- Job: stiffen the load shelf of a wearable pack frame, so that its thin deck doesn't sag between its supports.
- The deck is flat 2 mm aluminium sheet. It lies on two arms, 95 mm either side of its centreline.
- The part lies across the deck's underside, between the arms. The clear gap there is 178 mm at its narrowest, centred on the same line.
- Three of these share the deck, 66 mm apart.
- Load: the pack presses on the deck with 300 N in use and 700 N in a proof test. One stiffener's share of the proof load is about 233 N, spread across the deck.
- The deck's top must stay flat enough for a soft rucksack.
- Used outdoors in rain and mud.
- 300 a year.

A stiffener needs depth below the sheet and a flat to fix it by, and an angle has both. I take extruded 6061 angle, 15 × 15 × 1.5 mm, sawn to length, so the only machining is three holes.

As a beam over the 190 mm between the arms, it sees 233 × 190 / 8 = 5.5 N m at proof load. The section has about 85 mm³ at the free edge, so the stress is 65 MPa even if the deck doesn't help. Sag is about 0.3 mm.

The length is 176 mm, which leaves at least 1 mm at each arm. Three 4.2 mm holes for 4 mm rivets sit at the middle and 81 mm either side, so the outer ones hold the rib close to the arms. They lie 8.25 mm from the corner, midway across what is free of the flat leg. Low rivet heads don't trouble a rucksack. Anodising keeps the weather off.

CAD program (build123d, mm):

```python
"""Deck rib, drawn upside down: the face on z = 0 lies against the deck's underside."""

from build123d import *

RIVET_HOLE = 4.2
RIB_W = 15
RIB_T = 1.5
RIB_L = 176
RIB_RIVETS = (-81, 0, 81)
Z = Vector(0, 0, 1)


def facing(at, way):
    """The place at a point whose z points that way."""
    return Plane(origin=at, z_dir=way).location


def turned(*outline):
    """A solid of revolution about z, from (radius, z) corners."""
    with BuildPart() as part:
        with BuildSketch(Plane.XZ):
            Polygon(*outline, align=None)
        revolve(axis=Axis.Z)
    return part.part


def hole(at, way, d, depth, lead=0, lead_out=0):
    """Cuts a hole from a point into the piece being built, with chamfers at its mouths."""
    mouth = [(d / 2 + lead, 0), (d / 2, lead)] if lead else [(d / 2, 0)]
    far = [(d / 2, depth - lead_out), (d / 2 + lead_out, depth)] if lead_out else [(d / 2, depth)]
    add(facing(at, way) * turned((0, 0), *mouth, *far, (0, depth)), mode=Mode.SUBTRACT)


RIB_GAUGE = (RIB_W + RIB_T) / 2

with BuildPart() as rib:
    with BuildSketch(Plane.XZ):
        Polygon((0, 0), (RIB_W, 0), (RIB_W, RIB_T), (RIB_T, RIB_T), (RIB_T, RIB_W), (0, RIB_W), align=None)
    extrude(amount=RIB_L / 2, both=True)
    for y in RIB_RIVETS:
        hole((RIB_GAUGE, y, 0), Z, RIVET_HOLE, RIB_T)

result = rib.part
```
